Carries the chuck of a rotary axis and links it to a motor. Datum: the upper bearing's top face, z = 0, positive toward the chuck.

- Bearings: two 7005, bore 25, at z = -12 to 0 and -34 to -22, with a spacer between. A KM5 locknut (M25 x 1.5, 7 mm thick) below them draws the stack up against the spindle.
- Coupling: clamp hub with a 22 mm bore, z = -54.5 to -42. The motor's 14 mm shaft reaches up to z = -46.5.
- The chuck's back plate sits at z = 6.5. It has a 20 mm bore, 7 mm long, and six M4 screws on a 38 mm circle that reach down to z = 1.3.
- A fixed dust ring, bore 49 mm, surrounds the space from z = 0 to 6.
- Bending 38 N m, torque 3 N m.
- Make 400 a year.

The bearings fix the shaft at 25 mm. Bending of 38 N m there gives 32 x 38,000 / (π x 25³) = 25 MPa, so plain C45 is ample. The fits matter more: bearing seat, register and plate seat are ground in one holding, so the chuck runs true to the bearings.

The dust ring limits the head. At 48 mm it leaves a 0.5 mm gap and comes out of 50 mm bar. It is 5.5 mm thick and tapped right through for the M4 screws. A register of 19.98 mm, 5 mm high, centres the back plate. Under the head a 31 mm shoulder, 1 mm high, meets only the bearing's inner ring.

Between thread and seat a groove, 22.7 mm across and 2 mm wide, gives threading tool and grinding wheel a run-out.

The motor's shaft overlaps the coupling hub's place. I bore the tail 16 mm wide and 10 mm deep, and the shaft ends free inside it.

The part in FreeCAD (millimetres):

```python
"""Spindle."""

from math import cos, radians, sin

import FreeCAD as App
import Part
from FreeCAD import Vector

EDGE = 0.5  # the usual chamfer
HOUSING_TOP = 42
HOUSING_BOTTOM = -26
COUPLING_L = 34
COUPLING_HUB = 12.5
COUPLING_Z = 2.5
BEARING_BORE = 25
BEARING_W = 12
BEARING_SHOULDER = 31
SHAFT_SEAT = BEARING_BORE + 0.005
LAND_L = 10
NUT_H = 7
UNDERCUT_D = 22.7
UNDERCUT_W = 2
TAIL_D, TAIL_BORE, TAIL_DEPTH = 22, 16, 10  # the motor's shaft ends free in this bore
DISC_D, DISC_T, REGISTER_D, REGISTER_H = 48, 5.5, 20, 5  # the spindle's head, which carries the back plate
DISC_CIRCLE = 38
DISC_SCREWS = 6
NECK_H = 10.5
NECK_GAP = 1
SPIGOT_PLAY = 0.02
HOUSING_H = HOUSING_TOP - HOUSING_BOTTOM
NECK_Z = HOUSING_H + NECK_H
FLANGE_Z = NECK_Z + NECK_GAP
DISC_Z = FLANGE_Z + DISC_T
BEARING_Z = NECK_Z - 2 * BEARING_W - LAND_L
UNDERCUT_Z = BEARING_Z - EDGE
TAIL_Z = COUPLING_Z + COUPLING_L - COUPLING_HUB
FLIP = App.Rotation(Vector(1, 0, 0), 180)


def polar(r, angle):
    return r * cos(radians(angle)), r * sin(radians(angle))


def ring(circle, n, start=0):
    return [polar(circle / 2, start + 360 * k / n) for k in range(n)]


def turned(profile):
    """A solid of revolution about z, from its (radius, z) corners."""
    points = [Vector(r, 0, z) for r, z in profile]
    face = Part.Face(Part.makePolygon(points + points[:1]))
    return face.revolve(Vector(0, 0, 0), Vector(0, 0, 1), 360)


def drilled(d, depth):
    """A blind hole down from z = 0, ending in the point of its drill."""
    return turned([(0, 0), (d / 2, 0), (d / 2, -depth), (0, -depth - 0.3 * d)])


def spindle_profile():
    """The outside, upward; z = 0 is the motor's face."""
    tail, crest, seat, rim, pilot = TAIL_D / 2, BEARING_BORE / 2, SHAFT_SEAT / 2, DISC_D / 2, (REGISTER_D - SPIGOT_PLAY) / 2
    thread, lead_in, top = BEARING_Z - NUT_H - EDGE, UNDERCUT_Z + UNDERCUT_W, DISC_Z + REGISTER_H
    return [(tail - EDGE, TAIL_Z), (tail, TAIL_Z + EDGE), (tail, thread), (crest - 1, thread), (crest, thread + 1), (crest, UNDERCUT_Z),
            (UNDERCUT_D / 2, UNDERCUT_Z), (UNDERCUT_D / 2, lead_in), (seat - 0.3, lead_in), (seat, lead_in + EDGE),
            (seat, NECK_Z), (BEARING_SHOULDER / 2, NECK_Z), (BEARING_SHOULDER / 2, FLANGE_Z), (rim, FLANGE_Z),
            (rim, DISC_Z), (pilot, DISC_Z), (pilot, top - EDGE), (pilot - EDGE, top)]


spindle = turned([(0, TAIL_Z), *spindle_profile(), (0, DISC_Z + REGISTER_H)])
bore = drilled(TAIL_BORE, TAIL_DEPTH)
bore.Placement = App.Placement(Vector(0, 0, TAIL_Z), FLIP)
spindle = spindle.cut(bore)
for x, y in ring(DISC_CIRCLE, DISC_SCREWS):
    spindle = spindle.cut(Part.makeCylinder(2, DISC_T + 2, Vector(x, y, FLANGE_Z - 1)))  # tapped M4

result = spindle
Part.show(result)
```
